Datum: track joint at the switch's entry, Y along the straight way, Z from the floor.
- Carries three rails (left, straight, right) and shifts 18 mm either way in X to line one up. Moved by hand, about 2 N. 100,000 a year.
- Rides on a deck at Z 5.
- Rail legs: shoulders at Z 19.4, pegs 2.48 mm across and 2.8 mm long, at X 0 and ±22.9 (Y 36), X 0 and ±29.3 (Y 54).
- Two fixed studs, 4.8 mm across, at (0, 45) and (56, 52), topped at Z 8.3 by screws with 6.6 mm flanges. They must guide and stop it.
- Knob pinion: module 1, 22 teeth, 20°, centre (66, 33.5). Its teeth are 0.1 mm thin at the pitch line.
- A sprung ridge in the deck at (-9, 39.5), 3 mm long in Y and 0.7 mm high, must click at all three positions.
- The robot, 2 N, rolls over; its wheel reaches down to Z 20.5.

Two studs can do all the guiding. Each runs in a slot 5 mm wide, and the slots' ends stop the plate at 18 mm either way. The studs stand 56 mm apart, so the plate can't skew much when the knob pushes it off-centre.

The plate is an ABS moulding, 3 mm thick, with its underside at Z 5.1. That leaves 0.2 mm under the screws' flanges. A rack along one edge, with its pitch line at Y 44.5, has 15 gaps. They cover the 36 mm stroke with some over at each end. The rack's teeth are 0.12 mm thin and the pinion's 0.1 mm, which makes 0.22 mm of backlash for easy running.

Six columns lift the rails to Z 19.4, just below the passing wheel. Each is 7.2 mm across up to Z 13.2 and 4.8 mm above, hollow from below, with a six-sided socket of 2.4 mm for the peg. Three notches, 18 mm apart on the underside, take the ridge. The mould parts at the sliding face and needs no side cores.

The model, in CadQuery:

```python
"""Switch slide."""

from math import cos, pi, radians, sin, sqrt, tan
import cadquery as cq

WALL = 1.4
DRAFT = 1.0
LAND = 3.0  # a face as low as this needs no draft
PLAY = 0.2  # running and slip fits, on the diameter
GAP = 0.1  # between pieces that only pass or cover each other
LEAD = 0.3  # lead-in chamfers
PEG_D = 2.4
PRESSURE = 20.0  # of all gear teeth
RAIL_L = 90.0
CURVE_R = 1.5 * RAIL_L
COLUMN_D = 4.8
BASE_Z = 5.0
RIDE_Z = BASE_Z + GAP  # underside of what slides or turns on a base
PIVOT_D = 4.8
FINGER_W = 3.0
PIP_R = 1.3
PIP_H = 0.7
THROW = 18.0
LEG_Y = (36.0, 54.0)
LEG_Z = 19.4
SOCKET_D = 7.2
SOCKET_Z = 13.2
SOCKET_R = 0.7
SLIDE_T = 3.0
SLIDE_Y, SLIDE_X = (31.0, 59.0), (27.0, 35.0)  # front and rear edge, and how far each reaches to the left
SLIDE_HEEL_Y, SLIDE_NECK_X, SLIDE_R, RACK_END_R = 51.0, 33.0, 4.0, 9.0
RACK_MODULE, RACK_Y, RACK_FROM, RACK_END = 1.0, 44.5, 44.0, 88.0
RACK_GAPS, RACK_BACKLASH = 7, 0.12  # gaps to each side of the knob
GUIDES = [(0.0, 45.0), (56.0, 52.0)]
KNOB_TEETH = 22
KNOB_AT = (66.0, RACK_Y - RACK_MODULE * KNOB_TEETH / 2)
SLIDE_PIP = (-9.0, 39.5)


def hexagon(flats):
    """Its corners, with two of the flats square to x."""
    r = flats / sqrt(3)
    return [(r * cos(radians(a)), r * sin(radians(a))) for a in range(30, 390, 60)]


def leg_socket(floor):
    """A stepped column that takes a rail's leg."""
    column = (
        cq.Workplane(origin=(0, 0, floor))
        .circle(SOCKET_D / 2)
        .extrude(SOCKET_Z - floor, taper=DRAFT)
        .faces(">Z")
        .edges()
        .fillet(SOCKET_R)
        .faces(">Z")
        .workplane(origin=(0, 0, SOCKET_Z))
        .circle(COLUMN_D / 2)
        .extrude(LEG_Z - SOCKET_Z, taper=DRAFT)
    )
    # Six-sided, so that a round peg crushes its flats and doesn't split it; the mouth has a lead-in.
    peg_hole = cq.Workplane(origin=(0, 0, LEG_Z - LAND)).polyline(hexagon(PEG_D)).close().extrude(LAND)
    lead_in = cq.Solid.makeCone(
        PEG_D / 2 + LEAD, PEG_D / 2 - GAP, LEAD + GAP, cq.Vector(0, 0, LEG_Z), cq.Vector(0, 0, -1)
    )
    return column.cut(peg_hole).cut(cq.Workplane(obj=lead_in))


top, pitch = RIDE_Z + SLIDE_T, pi * RACK_MODULE
(front, rear), (short, long) = SLIDE_Y, SLIDE_X
root, tip = RACK_Y + 1.25 * RACK_MODULE, RACK_Y - RACK_MODULE

slide = (
    cq.Workplane(origin=(0, 0, RIDE_Z))
    .polyline([(-short, front), (short, front), (SLIDE_NECK_X, root), (RACK_FROM, root), (RACK_FROM, tip),
               (RACK_END, tip), (RACK_END, rear), (-long, rear), (-long, SLIDE_HEEL_Y)])
    .close()
    .extrude(SLIDE_T)
)
slide = (
    slide.edges("|Z")
    .filter(lambda e: e.Center().y < front + GAP or e.Center().x < GAP - long)
    .fillet(SLIDE_R)
)
slide = slide.edges("|Z and >X and >Y").fillet(RACK_END_R)

# rack
wide, narrow = [(pitch / 2 + RACK_BACKLASH) / 2 + (RACK_Y - y) * tan(radians(PRESSURE)) for y in (tip, root)]
tooth_gap = (
    cq.Workplane(origin=(0, 0, RIDE_Z))
    .polyline([(-wide, tip), (wide, tip), (narrow, root), (-narrow, root)])
    .close()
    .extrude(SLIDE_T)
)
slide = slide.cut(
    cq.Workplane()
    .pushPoints([(KNOB_AT[0] + k * pitch, 0) for k in range(-RACK_GAPS, RACK_GAPS + 1)])
    .eachpoint(tooth_gap)
)

# guide slots
slide = slide.cut(
    cq.Workplane(origin=(0, 0, RIDE_Z))
    .pushPoints(GUIDES)
    .slot2D(2 * (THROW - GAP) + PIVOT_D + PLAY, PIVOT_D + PLAY)
    .extrude(SLIDE_T)
)

# leg sockets; hand is 0 if the rail is straight, 1 if it bends left, -1 right
legs = [(-hand * (THROW + CURVE_R - sqrt(CURVE_R**2 - y**2)), y) for hand in (-1, 0, 1) for y in LEG_Y]
slide = slide.union(cq.Workplane().pushPoints(legs).eachpoint(leg_socket(top)))
slide = slide.cut(
    cq.Workplane(origin=(0, 0, RIDE_Z))
    .pushPoints(legs)
    .circle(SOCKET_D / 2 - WALL)
    .extrude(SOCKET_Z - WALL - RIDE_Z, taper=DRAFT)
)

# notches for the ridge on a detent's finger
slide = slide.cut(
    cq.Workplane("XZ", origin=(0, SLIDE_PIP[1], 0))
    .pushPoints([(SLIDE_PIP[0] + k * THROW, BASE_Z + PIP_H - PIP_R) for k in (-1, 0, 1)])
    .circle(PIP_R + GAP / 2)
    .extrude(FINGER_W / 2 + 2 * GAP, both=True)
)

result = slide
```
